We need 600 small pivot brackets a year for the rear of a mower's hood, one at each side. The bracket stands on the front face of a 2 mm steel bulkhead and holds an M8 bolt, about which the hood swings 70 degrees.

From the bulkhead's face, the bolt's axis lies 12 mm forward and runs across the machine. The bulkhead's upper edge is 11 mm above that axis. A bush of 12.6 mm diameter is clamped by the bolt against the bracket's inner side, and the hood turns on the bush. The hood's side is a 2 mm sheet, which runs 0.5 mm from the bracket and ends 2 mm short of the bulkhead. On the outer side there are 22.5 mm to the body's side wall, for the bracket and a lock nut.

The gas strut pulls the pivot forward with up to 160 N. Allow 500 N for rough handling, and 200 N sideways when someone leans on the open hood.

Bending decides the thickness. With 200 N at 12 mm from the bulkhead, a base 21 mm wide and 4 mm thick sees 2,400 / 56 = 43 MPa, so 4 mm S235 holds with a wide margin. A forward pull of 500 N puts 11 MPa beside the hole, and because the hood's sheet pulls 3.5 mm to the inside of the bracket's middle, bending adds 1,750 / 31 = 56 MPa. That makes 67 MPa, the highest of all, and still well below 235.

The outline is a 10 mm radius round the bolt, drawn down to the straight 21 mm base. That base ends 0.5 mm below the bulkhead's upper edge, which is as wide as it can be while centred on the bolt. Round the hole, 5.8 mm of metal remains, and the bush has a full face to clamp against.

The hole is 8.3 mm, closer than a usual clearance hole for M8, because it places the hood. The piece is flat, so the laser finishes it in one cut; it is welded along its base and leaves 18.5 mm for the nut. On the inner side the hood's sheet turns 2 mm from the bulkhead, and a common 3 mm weld bead would catch it. So the bead there is ground to 1.5 mm after welding, which leaves 0.5 mm to the sheet. The grinding stays clear of the bush's seat, which begins 5.7 mm from the bulkhead. The smaller bead is strong enough: the forward pull of 500 N acts 5.5 mm from the bracket's outer side, and so loads the inner bead with 500 x 5.5 / 4 = 688 N. On a throat of 21 x 1.05 = 22 mm2 that is 31 MPa.

The model, in CadQuery:

```python
"""Hood lug: the bracket. Its base lies on y = 0, against the bulkhead; y points forward and x up.

BULKHEAD_X and HOOD_PIVOT (x, z) are places in the whole mower, where x points to the rear and z up.
"""

import math
import cadquery as cq

BULKHEAD_X = 366
HOOD_PIVOT = (354, 599)
HOOD_PIVOT_R = 10
HOOD_LUG_T = 4

height = BULKHEAD_X - HOOD_PIVOT[0]
base = HOOD_PIVOT_R + 0.5  # welded along both sides; the bead on the hood's side is ground to 1.5
end = HOOD_PIVOT_R
hole = 8.3
thickness = HOOD_LUG_T

# The sides run from the corners of the base, tangent to the round end
tangent = math.atan2(height, -base) - math.acos(-end / math.hypot(base, height))
side_x = end * math.cos(tangent)
side_y = height + end * math.sin(tangent)

result = (
    cq.Workplane("XY")
    .moveTo(-base, 0)
    .lineTo(base, 0)
    .lineTo(side_x, side_y)
    .threePointArc((0, height + end), (-side_x, side_y))
    .close()
    .moveTo(0, height)
    .circle(hole / 2)
    .extrude(thickness)
)
```
